The free end of a ball screw runs in a 26 by 8 mm bearing that must be able to slide as the screw warms. Lengths run back from the housing's carriage-side face, heights from the base's underside. The bearing sits 6 to 14 mm back, 30.5 mm up. The housing stands on seats 25 mm high at ±40 mm, which end 36.5 mm back, with M5 at 12 and 31 mm and 5 mm dowels at 21.5 mm; the channel between is 54 mm wide, its floor at 5 mm. Two buffers bolt to the face at ±18 mm, 58.5 mm up, and may push with about 8 kN together. When they are fully squeezed, the nut's flange, up to 50.5 mm high, reaches the face, its screws come 5 mm behind it, and a grease nipple at 58.5 mm about 6 mm. Those four M5, on a 38 mm circle, can only be tightened through this housing. A cover rests at 74 mm height, on M5 at 33 mm. Quantity: 1,200 a year.

This end carries little from the screw but takes the buffers' push. I mill it from 6061-T6 as a T, 40 mm long: feet 10 mm thick on the seats and a 52 mm wide body between them. With 8 kN acting 33.5 mm above the seats, and the housing tipping about their ends 36.5 mm back, the front M5 screws see roughly 5.2 kN each, under the 8.2 kN proof load of an M5 in class 8.8.

Below 50.8 mm the face stands back 5 mm, which is the room that the nut's screws need. An 18 mm pocket, 8 mm deep, lets the nipple in between the buffers.

The bearing's bore is 13 mm deep, so the ring has 1 mm in front and 4 mm behind to slide. A 22 mm hole continues to the outer end. Four 7 mm holes on the 38 mm circle let a straight driver reach the flange screws. The piece is anodised.

The part in OpenSCAD (millimetres):

```openscad
// Floating housing.

$fn = 96;
EPS = 0.01;

UP = [0, 0, 0];  // rotations that turn z to the way a face looks
TO_MOTOR = [0, 90, 0];
SIDES = [-1, 1];
PITCH = [[3, 0.5], [5, 0.8]];
CLEAR = 5.5;
COUNTERBORE = 10;
RUN_OUT = 3;  // pitches of drilled hole under a blind thread
LEAD_IN = 0.5;
TOP_Z = 76;
LIFT = 0.5;  // cap, end plate and motor flange stand this far off the machine, so that only the base bears on it
AXIS_Z = 30 + LIFT;  // the motor stands in line with the centred screw, which the nut and the 60 flange keep from lying lower
RAIL_Y = 40;
SEAT_Z = 25;
COVER_T = 2;
COVER_SCREW_X = -276;
COVER_SCREW_Y = 21;
COVER_THREAD = 10;
NUT_FLATS = 40;
NUT_PCD = 38;
NIPPLE_RISE = 8;
NIPPLE_Z = AXIS_Z + NUT_FLATS / 2;
FLOATING_D = 26;
HOUSING_Y = 26;
HOUSING_Z = 6;
HOUSING_TOP = TOP_Z - COVER_T;
FOOT_Y = 47;
FOOT_Z = 35;
FOOT_SINK = 5.3;
DOWEL_PRESS_D = 4.98;  // undersize reamer: an m6 dowel is 0.014 to 0.032 tight
ACCESS_D = 7;  // holes for a straight driver
IDLE_X = -243;
IDLE_L = 40;
IDLE_SCREW_XS = [-12, -31];
IDLE_DOWEL_X = -21.5;
IDLE_SEAT_L = 13;
IDLE_THROUGH_D = 22;
IDLE_STEP = 5;  // under the buffers the face stands back, clear of the nut's screws
IDLE_STEP_Z = 50.8;
IDLE_POCKET_D = 18;  // the nut's nipple runs into it as the buffers give
IDLE_POCKET_L = 8;
IDLE_POCKET = [0, 0, NIPPLE_Z + NIPPLE_RISE];
BUFFER_Y = 18;
BUFFER_Z = 58.5;
BUFFER_THREAD = 9;
IDLE_BUFFERS = [for (s = SIDES) [0, s * BUFFER_Y, BUFFER_Z]];

// Four places on the diagonals of a bolt circle.
function diagonal(pcd, centre = AXIS_Z) =
    let (reach = pcd / 2 * cos(45))
    [for (i = SIDES, k = SIDES) [0, i * reach, centre + k * reach]];

// Places on both rail seats' centre lines.
function on_seats(xs, z) = [for (s = SIDES, x = xs) [x, s * RAIL_Y, z]];

// Flat-bottomed holes into a face that looks along out.
module bore(spots, out, d, depth, lead_in = 0) {
    for (spot = spots)
        translate(spot) rotate(out) {
            translate([0, 0, -depth])
                cylinder(h = depth + EPS, d = d);
            if (lead_in > 0)
                translate([0, 0, -lead_in])
                    cylinder(h = lead_in + EPS, r1 = d / 2, r2 = d / 2 + lead_in + EPS);
        }
}

// Blind threads with their drilled run-out.
module tapped(spots, out, size, depth) {
    pitch = lookup(size, PITCH);
    bore(spots, out, size, depth);
    bore(spots, out, size - pitch, depth + RUN_OUT * pitch);
}

module slab(x0, x1, y0, y1, z0, z1) {
    translate([x0, y0, z0])
        cube([x1 - x0, y1 - y0, z1 - z0]);
}

// The T section, its holes for foot screws and dowels, and the threads for the cover.
module housing_blank(x0, x1, screw_xs, dowel_x, cover_x) {
    foot_through = FOOT_Z - SEAT_Z + EPS;
    difference() {
        union() {
            slab(x0, x1, -HOUSING_Y, HOUSING_Y, HOUSING_Z, HOUSING_TOP);
            slab(x0, x1, -FOOT_Y, FOOT_Y, SEAT_Z, FOOT_Z);
        }
        bore(on_seats(screw_xs, FOOT_Z), UP, COUNTERBORE, FOOT_SINK);
        bore(on_seats(screw_xs, FOOT_Z), UP, CLEAR, foot_through);
        bore(on_seats([dowel_x], FOOT_Z), UP, DOWEL_PRESS_D, foot_through, LEAD_IN);
        tapped([for (s = SIDES) [cover_x, s * COVER_SCREW_Y, HOUSING_TOP]], UP, 5, COVER_THREAD);
    }
}

difference() {
    housing_blank(-IDLE_L, 0, IDLE_SCREW_XS, IDLE_DOWEL_X, COVER_SCREW_X - IDLE_X);
    tapped(IDLE_BUFFERS, TO_MOTOR, 3, BUFFER_THREAD);
    slab(-IDLE_STEP, EPS, -FOOT_Y - EPS, FOOT_Y + EPS, HOUSING_Z - EPS, IDLE_STEP_Z);
    bore([[-IDLE_STEP, 0, AXIS_Z]], TO_MOTOR, FLOATING_D, IDLE_SEAT_L, LEAD_IN);  // deeper than the bearing, which slides as the screw warms
    bore([[0, 0, AXIS_Z]], TO_MOTOR, IDLE_THROUGH_D, IDLE_L + EPS);
    bore(diagonal(NUT_PCD), TO_MOTOR, ACCESS_D, IDLE_L + EPS);  // in line with the nut's flange screws
    bore([IDLE_POCKET], TO_MOTOR, IDLE_POCKET_D, IDLE_POCKET_L);
}
```
